- A small circuit board is potted from one side, face down in its housing. Liquid polyurethane must not creep round the board's edge to the switch on the other side; this part stops it.
- Board: 48 x 54.5 mm, corner radius 2 mm.
- Facing it, 1.0 mm away once screwed down, a ledge runs all round and overlaps the board's edge by 1.5 mm.
- Screw bosses stand on the board as near as 3.4 mm to its edge.
- Four small screws pull the board down, so the part must yield easily.
- Resin depth 7.5 mm; the pressure is negligible, and the seal only has to last until the resin sets.
- One per product, 30,000 a year.

With hardly any pressure and only four small screws, the seal should be soft. Closed-cell foam yields easily and does not soak up resin. A self-adhesive sheet, cut on a steel-rule die, stays on the ledge while the board is screwed in.

The foam is 1.5 mm thick and the gap is 1.0 mm, so it is squeezed by a third. That takes up a slightly bowed board or ledge.

Its outside follows the board, 48 x 54.5 mm. The frame is 3 mm wide. Half of that lies under the ledge and seals; the other half gives the thin strip enough body to be handled and stuck down straight, and still clears the bosses at 3.4 mm. The window's corners have a 1 mm radius.

The model, in OpenSCAD:

```openscad
// Switch gasket. Closed-cell foam between the board's rim and the panel's ledge: the resin cannot run round the board.

$fn = 96;

SWITCH_W = 48;
SWITCH_FROM = 9.5;
SWITCH_TO = 64;
GASKET_W = 3;
GASKET_T = 1.5;
eps = 0.01;

module oblong(w, l, r) {
    offset(r) square([w - 2 * r, l - 2 * r], center = true);
}

translate([0, (SWITCH_FROM + SWITCH_TO) / 2, 0])
    difference() {
        linear_extrude(GASKET_T)
            oblong(SWITCH_W, SWITCH_TO - SWITCH_FROM, 2);
        // The window
        translate([0, 0, -eps])
            linear_extrude(GASKET_T + 2 * eps)
                oblong(SWITCH_W - 2 * GASKET_W, SWITCH_TO - SWITCH_FROM - 2 * GASKET_W, 1);
    }
```
